The foot joins an antenna mast to an underwater vehicle's hull, and must keep out the sea at 100 m (1.0 MPa) even if the mast floods or breaks off. With heights from the hull's flat and the cable hole's axis as centre, it meets a 16 mm hole inside an O-ring groove 19.3 to 24.7 mm across, four M4 threads spaced 24 mm along and 36 mm across the hull, a bought glass-sealed feedthrough of 12.95 x 14 mm with two O-rings for a 13 H7 bore and leads within 4 mm of its axis, and, from 6 mm up, a mast shell 58 x 28 mm outside, its nose 27.6 mm ahead of the axis, with a socket 32.4 x 18.4 x 34.2 mm with 8.2 mm corners. Water puts up to 20 N sideways on the mast, 100 mm up; 30 are needed a year, for salt water.

The hull has to stay shut without the mast, so the feedthrough sits in this piece and the sea pushes it home. Its 13 mm bore ends on a step 4 mm above the seat, round a 10 mm hole for the leads. At 1.0 MPa the step carries 133 N. The bore's mouth widens to 14.4 mm, so that the O-rings enter without being cut.

A tenon of 32 x 18 x 34 mm leaves 0.2 mm all round for adhesive in the shell's socket, and 2.5 mm of wall beside the bore, 1.8 mm at its mouth. The 6 mm plate is 38 x 45 mm with the shell's outline added, so the whole shell stands on metal. The side load makes 2 N m, which across 36 mm is 28 N on each of two screws.

I mill it from 6061-T6 from above, then turn it over for the flat sealing face. It is anodised, and only the plate's top and edge are painted.

The model, in CadQuery:

```python
"""Mast foot. With the glass-sealed header in its bore it closes the hull, should the mast flood or break: no wire runs through."""

from math import radians, tan
import cadquery as cq

CLEAR = {2: 2.4, 3: 3.4, 4: 4.5, 5: 5.3}
LEAD_IN_DROP = 0.7
MAST_SCREWS = (24, 36)
MAST_LEAN = tan(radians(4))
MAST_HALF = 14
MAST_FOOT = (38, 45, 6)
MAST_STEM = (28 - MAST_FOOT[2] * MAST_LEAN, -30 - MAST_FOOT[2] * MAST_LEAN, MAST_HALF, -10 - MAST_FOOT[2] * MAST_LEAN, 4)
MAST_TENON = (32, 18, 34)
TENON_CORNER = 8
TENON_TOP = MAST_FOOT[2] + MAST_TENON[2]
FOOT_NECK, FOOT_BORE, FOOT_STEP = 10, 13, 4  # 13 H7; the sea presses the header on to this step
FOOT_MOUTH = [(FOOT_BORE / 2, TENON_TOP - LEAD_IN_DROP / tan(radians(30))), (FOOT_BORE / 2 + LEAD_IN_DROP, TENON_TOP)]


def mast_section(height, nose, tail, half, taper, tail_half):
    return (
        cq.Workplane("XY")
        .moveTo(tail, -tail_half)
        .lineTo(taper, -half)
        .lineTo(nose - half, -half)
        .threePointArc((nose, 0), (nose - half, half))
        .lineTo(taper, half)
        .lineTo(tail, tail_half)
        .close()
        .extrude(height)
        .edges("|Z").edges("<X").fillet(tail_half)
    )


foot = (
    cq.Workplane("XY")
    .rect(*MAST_FOOT[:2])
    .extrude(MAST_FOOT[2])
    .edges("|Z").fillet(7)
    .union(mast_section(MAST_FOOT[2], *MAST_STEM))
    .edges("|Z")
    .filter(lambda e: abs(abs(e.Center().x) - MAST_FOOT[0] / 2) < 0.01 and abs(e.Center().y) < MAST_HALF)
    .fillet(3.5)
)

tenon = (
    cq.Workplane("XY", origin=(0, 0, MAST_FOOT[2]))
    .rect(*MAST_TENON[:2])
    .extrude(MAST_TENON[2])
    .edges("|Z").fillet(TENON_CORNER)
)

bore = (
    cq.Workplane("XZ")
    .polyline([
        (0, 0),
        (FOOT_NECK / 2, 0),
        (FOOT_NECK / 2, FOOT_STEP),
        (FOOT_BORE / 2, FOOT_STEP),
        *FOOT_MOUTH,
        (0, TENON_TOP),
    ])
    .close()
    .revolve(360, (0, 0), (0, 1))
)

screws = cq.Workplane("XY").rarray(*MAST_SCREWS, 2, 2).circle(CLEAR[4] / 2).extrude(MAST_FOOT[2])

result = foot.union(tenon).cut(bore).cut(screws)
```
